Dust must be kept from the rails at the sides of a lifting carriage, which runs at 0.6 m/s along a robot's mast between two bellows. Measured back from the carriage's front face, its plate is 18 mm thick and 420 mm high, with M4 threads in each side edge at 9 mm, at mid-height and 195 mm above and below; the rail lies from 37 to 63 mm and the mast's face at 75 mm. On one side four 3 mm grease lines enter through a grommet for a 10 mm hole, on both sides a fitter looks at the rail through an opening with a cap for an 18 mm hole, and 120 covers are needed a year.

The cover carries no load, but must stay flat beside a fixed mast. I use 3 mm S235 sheet, 70 x 420 mm, laser-cut and painted. It closes the carriage's full height and ends 5 mm short of the mast's face, so it can't rub.

Three 4.5 mm holes near the front edge meet the M4 threads. The 10 and 18 mm holes lie 57 mm behind the front, opposite the rail, the first at mid-height and the second 27 mm from it.

The sheet is flat and its screw holes are symmetrical, so turned over it fits the other side. The price is a 10 mm hole there with no lines in it, which stands open to dust and still needs a plug.

The part in CadQuery (millimetres):

```python
"""Carriage cheek. x points forward, and the carriage's front face lies at x = 35; y = 0 is mid-height, and z = 0 bears on the plate's side edge."""

import cadquery as cq

CLEAR = {4: 4.5, 5: 5.5, 6: 6.6, 8: 9, 10: 11, 12: 13.5, 16: 17.5}
CARRIAGE_H = 420
CARRIAGE_T = 18
SKIRTING = (70, 3)
SKIRTING_SCREWS = (-195, 0, 195)
CHEEK_SCREW_X, GREASE_HOLES = (SKIRTING[0] - CARRIAGE_T) / 2, {10: (-22, 0), 18: (-22, 27)}  # for the grease lines, and under a cap to look at the rail's film of grease


def plain(length, width, t, corner=0):
    """A plate about the origin, from z = 0 up."""
    plate = cq.Workplane("XY").rect(length, width).extrude(t)
    return plate.edges("|Z").fillet(corner) if corner else plate


def make_carriage_cheek():
    part = (
        plain(SKIRTING[0], CARRIAGE_H, SKIRTING[1], 2)
        .cut(
            cq.Workplane("XY")
            .pushPoints([(CHEEK_SCREW_X, y) for y in SKIRTING_SCREWS])
            .circle(CLEAR[4] / 2)
            .extrude(SKIRTING[1])
        )
    )
    for d, where in GREASE_HOLES.items():
        part = part.cut(cq.Workplane("XY").center(*where).circle(d / 2).extrude(SKIRTING[1]))
    return part


result = make_carriage_cheek()
```
